- Clamps the bearing stack on a hollow gimbal shaft, drawn to 3 N·m.
- Shaft thread M14 x 1, starting 0.5 mm beyond the bearing's end face (the datum).
- It may press only on the bearing's inner ring, 15 mm bore and 17.9 mm outside. The outer ring begins at about 21 mm diameter, is flush with the inner one and stands still.
- An encoder disc, 30 mm across, sits 8.7 mm above the datum. Pillars stand outside a radius of 17 mm.
- The axis reverses constantly, so the nut must not work loose; it must also come off for a bearing change without spoiling the thread.
- 20 a year.

Only 8.7 mm is free under the encoder disc, so the nut is 8 mm high and is turned from the side, not from above. Four 2.5 mm holes in its rim, 2 mm deep, take a hook spanner. At 3 N·m one pin presses with 3 / 0.0115 = 260 N, or about 52 MPa on the side of its hole, which 7075-T6 bears easily.

The body is 23 mm across and would rub on the outer ring. Its first millimetre is therefore turned down to 17.7 mm, so that it touches the inner ring alone. The clamping force is about 3 / (0.2 x 0.014) = 1.1 kN, some 25 MPa on that face.

Thread and bearing face are cut in one chucking, to keep the face square. One M3 cross hole takes a brass-tipped set screw, which locks the nut without marking the shaft's thread. The nut is anodised.

The model, in CadQuery:

```python
"""Shaft nut."""

import math
import cadquery as cq

M3 = 3
EDGE = 0.3  # edge break on the turned outside
BEARING_6802 = (15, 24, 5, 17.9)
SHAFT_THREAD = 14
NUT_D, NUT_H, NUT_PIN, NUT_PIN_Z, NUT_PIN_DEPTH = 23, 8, 2.5, 4.5, 2


def drill_point(diameter):
    return diameter / 2 / math.tan(math.radians(59))


NUT_OUTSIDE = [
    ((BEARING_6802[3] - 0.2) / 2 - EDGE, 0),
    ((BEARING_6802[3] - 0.2) / 2, EDGE),
    ((BEARING_6802[3] - 0.2) / 2, 1),
    (NUT_D / 2 - EDGE, 1),
    (NUT_D / 2, 1 + EDGE),
    (NUT_D / 2, NUT_H - EDGE),
    (NUT_D / 2 - EDGE, NUT_H),
]
NUT_INSIDE = [(SHAFT_THREAD / 2, 0), (SHAFT_THREAD / 2, NUT_H)]

nut = (
    cq.Workplane("XZ")
    .polyline(NUT_OUTSIDE + NUT_INSIDE[::-1])
    .close()
    .revolve(360, (0, 0), (0, 1))
)

# for a hook spanner
pin_hole = (
    cq.Workplane("XZ", origin=(0, 0, NUT_PIN_Z))
    .polyline([
        (NUT_D / 2, 0),
        (NUT_D / 2, NUT_PIN / 2),
        (NUT_D / 2 - NUT_PIN_DEPTH, NUT_PIN / 2),
        (NUT_D / 2 - NUT_PIN_DEPTH - drill_point(NUT_PIN), 0),
    ])
    .close()
    .revolve(360, (0, 0), (1, 0))
)
for k in range(4):
    nut = nut.cut(pin_hole.rotate((0, 0, 0), (0, 0, 1), 45 + 90 * k))

# the nut is drawn to 3 N m on the bearing stack; a brass-tipped set screw locks it
nut = nut.cut(cq.Workplane("XZ", origin=(0, 0, NUT_PIN_Z)).circle(M3 / 2).extrude(-NUT_D))

result = nut
```
